Please design the back half of the shin of a small walking robot. It closes the leg behind the ankle motor and carries the rear ankle pivot. Measure from the hip's vertical axis: x sideways, y rearwards, z above the desk, in mm.

The front half meets it at y 0 and also brings the top plate, whose underside is at z 56.6 there and rises 0.6° rearwards. Two 1.7 × 6 mm screws come from the front at x ±3.7, z 41.5, with their heads seated at y 1.8; the front's sockets, 3.7 across, start at y 3. The motor is 12.2 wide, z 10.6 to 33.4, and ends at y 12.7. Its 2.4 wide lead rises at x 0, y 9.5. The hip hub's flange is 13 wide, z 52.9 to 55.1, and ends at y 14. An 8 wide neck runs up from it into the top plate.

An 8 mm pivot enters at z 16.5 from a plate at y 18.3. The leg tilts ±30° over a floor at z 6. A 67 N pull on the foot is shared with the front pivot. 200,000 a year, indoors.

Like any half-shell that must grip a motor, this one wants ribs and bosses all drawn in one direction. It is moulded in ABS with 1.5 mm walls. At the ankle it is 19.6 mm wide and ends at y 18, which leaves 0.3 mm to the pivot's plate.

The pivot turns in an 8.4 mm bore. Its 0.3 mm lead-in leaves 1.2 mm of the wall to bear on. Half the pull on the foot, 33.5 N, on 8 × 1.2 mm makes 3.5 MPa.

Flank ribs hold the motor sideways, and a cross rib at y 12.8 stops it from moving back. Another rib at y 14.1 stops the hip hub's flange. The leg hangs by the ledges above that flange when the foot is pulled, while those below it carry the robot's weight.

Two 3.6 mm bosses reach forward to y 3 and enter the front's sockets, which aligns the halves before the screws bite. The space between the bosses lets the lead pass.

The lower edges are rounded to 4 mm, which keeps them about 0.3 mm off the floor at full tilt.

CAD program (CadQuery, mm):

```python
"""Leg rear."""

import math
import cadquery as cq

WALL, RIB = 1.5, 1.1
DRAFT = 0.6  # degrees, on ribs, bosses and flat sides
PLAY, FIT, SEAT, LEAD_IN = 0.2, 0.1, 0.05, 0.3  # running and slip clearance a side, gap in a bonded or drawn-up seat, entry chamfer
ANKLE_Z = 16.5
PILOT = {2: 1.6, 1.7: 1.35}
BOSS = {2: 4.1, 1.7: 3.6}
SERVO_ENDS, SERVO_WIDTH, SERVO_BASE = (-5.9, 16.9), 12.2, 26.7
JOURNAL_D, JOURNAL_LENGTH, ANKLE_SERVO_Y = 8, 3.6, -14
LEG_HALF_X, LEG_HALF_Y, LEG_BOTTOM, LEG_TOP, LEG_SEAM, LEG_CORNER, LEG_HEEL = 9.8, 18, 8.7, 57.9, 56.6, 5, 4
KNEE_Z, BAND_HALF, BAND_RISE = 41.5, 3.5, 1
LEG_SCREWS, LEG_JOINT_Y = (-3.7, 3.7), 3
LEG_RIBS = (15, 29)
HUB_NECK = 8
HUB_FLANGE = (13, -7, 14)
HUB_UNDER = 52.9
HUB_OVER = 55.1
BIG = 300
SIDES = (1, -1)
SLOPE = math.tan(math.radians(DRAFT))


def post(tip, root, d, draft=DRAFT):
    """A round boss or core pin, d across at its tip and wider toward its root."""
    tip = cq.Vector(tip)
    way = cq.Vector(root) - tip
    if not draft:
        return cq.Solid.makeCylinder(d / 2, way.Length, tip, way)
    return cq.Solid.makeCone(d / 2, d / 2 + way.Length * math.tan(math.radians(draft)), way.Length, tip, way)


def rib(tip, xs, zs):
    """A rib from the back of the leg forward to y = tip; xs and zs are its spans at the tip."""
    depth = LEG_HALF_Y - tip
    more = 2 * depth * SLOPE
    return (
        cq.Workplane("XZ", origin=(0, LEG_HALF_Y, 0))
        .center(sum(xs) / 2, sum(zs) / 2)
        .rect(abs(xs[1] - xs[0]) + more, abs(zs[1] - zs[0]) + more)
        .extrude(depth, taper=DRAFT)
    )


def about(middle, size):
    return middle - size / 2, middle + size / 2


def hole(mouth, way, d, depth):
    """A cored hole, d across at its mouth, with a lead-in; a deep one has draft."""
    mouth, way, draft = cq.Vector(mouth), cq.Vector(way), DRAFT * (depth > 4)
    pin = post(mouth + way * depth, mouth, d - 2 * depth * math.tan(math.radians(draft)), draft)
    lead_in = post(mouth + way * (LEAD_IN + SEAT), mouth - way * SEAT, d - 2 * SEAT, 45)
    return cq.Workplane(obj=pin).union(cq.Workplane(obj=lead_in))


def leg_plan(grow, z):
    """The rear half of the leg's section at height z."""
    x, y = LEG_HALF_X + grow, LEG_HALF_Y + grow
    points = [(-x, 0, z), (x, 0, z), (x - y * SLOPE, y, z), (y * SLOPE - x, y, z)]
    outline = cq.Wire.makePolygon([cq.Vector(*p) for p in points], close=True)
    return outline.fillet2D(LEG_CORNER + grow, [v for v in outline.Vertices() if v.Center().y > 1])


def leg_level(z):
    """All above a plane that rises toward the back by the draft of the leg's top plate."""
    return (
        cq.Workplane("XY")
        .box(2 * BIG, 2 * BIG, BIG, centered=(True, True, False))
        .rotate((0, 0, 0), (1, 0, 0), DRAFT)
        .translate((0, 0, z))
    )


def leg_body(grow=0.0):
    x, y, bottom, top = LEG_HALF_X + grow, LEG_HALF_Y + grow, LEG_BOTTOM - grow, LEG_TOP + 5
    return (
        cq.Workplane("ZX")
        .center((bottom + top) / 2, 0)
        .rect(top - bottom, 2 * x)
        .extrude(y, taper=DRAFT)
        .edges("|Z and >Y")
        .fillet(LEG_CORNER + grow)
        .faces("<Z")
        .edges("not <Y")
        .fillet(LEG_HEEL + grow)
    )


def leg_band():
    levels = [(-BAND_HALF - 0.2, -0.25), (0.8 - BAND_HALF, BAND_RISE), (BAND_HALF - 0.8, BAND_RISE), (BAND_HALF + 0.2, -0.25)]
    return cq.Workplane(obj=cq.Solid.makeLoft([leg_plan(grow, KNEE_Z + z) for z, grow in levels], True))


def servo_nest():
    """Ribs of the rear leg half round the ankle servo and the hip hub."""
    flank, top = SERVO_WIDTH / 2, ANKLE_Z + SERVO_ENDS[1]
    stop = ANKLE_SERVO_Y + SERVO_BASE + FIT
    gap = SEAT + HUB_FLANGE[2] * SLOPE  # the ribs' draft closes on the ends of the hip hub's flange
    ribs = [rib(stop, (-LEG_HALF_X, LEG_HALF_X), about(LEG_RIBS[1], RIB + 0.3))]
    for s in SIDES:
        ribs += [rib(PLAY, (s * (flank + 0.18), s * LEG_HALF_X), about(z, RIB)) for z in LEG_RIBS]
        ribs += [rib(PLAY, (s * 3.5, s * LEG_HALF_X), (z, z + RIB)) for z in (top + 0.18, HUB_UNDER - gap - RIB)]  # over the servo, under the flange
        ribs.append(rib(PLAY, (s * (HUB_NECK / 2 + PLAY + FIT), s * LEG_HALF_X), (HUB_OVER + gap, LEG_TOP)))  # the leg hangs by this ledge
    return ribs


def ankle_bore():
    return hole((0, LEG_HALF_Y, ANKLE_Z), (0, -1, 0), JOURNAL_D + 2 * PLAY, JOURNAL_LENGTH)


room = leg_body(-WALL)
for part in servo_nest():
    room = room.cut(part)
room = room.cut(rib(HUB_FLANGE[2] + FIT, about(0, RIB), (HUB_UNDER, LEG_TOP)))  # stop behind the hip hub
for x in LEG_SCREWS:
    room = room.cut(cq.Workplane(obj=post((x, LEG_JOINT_Y, KNEE_Z), (x, LEG_HALF_Y, KNEE_Z), BOSS[1.7])))

leg = leg_body().union(leg_band()).cut(room).cut(leg_level(LEG_SEAM - SEAT)).cut(ankle_bore())
for x in LEG_SCREWS:
    leg = leg.cut(hole((x, LEG_JOINT_Y, KNEE_Z), (0, 1, 0), PILOT[1.7], 6.5))

result = leg
```
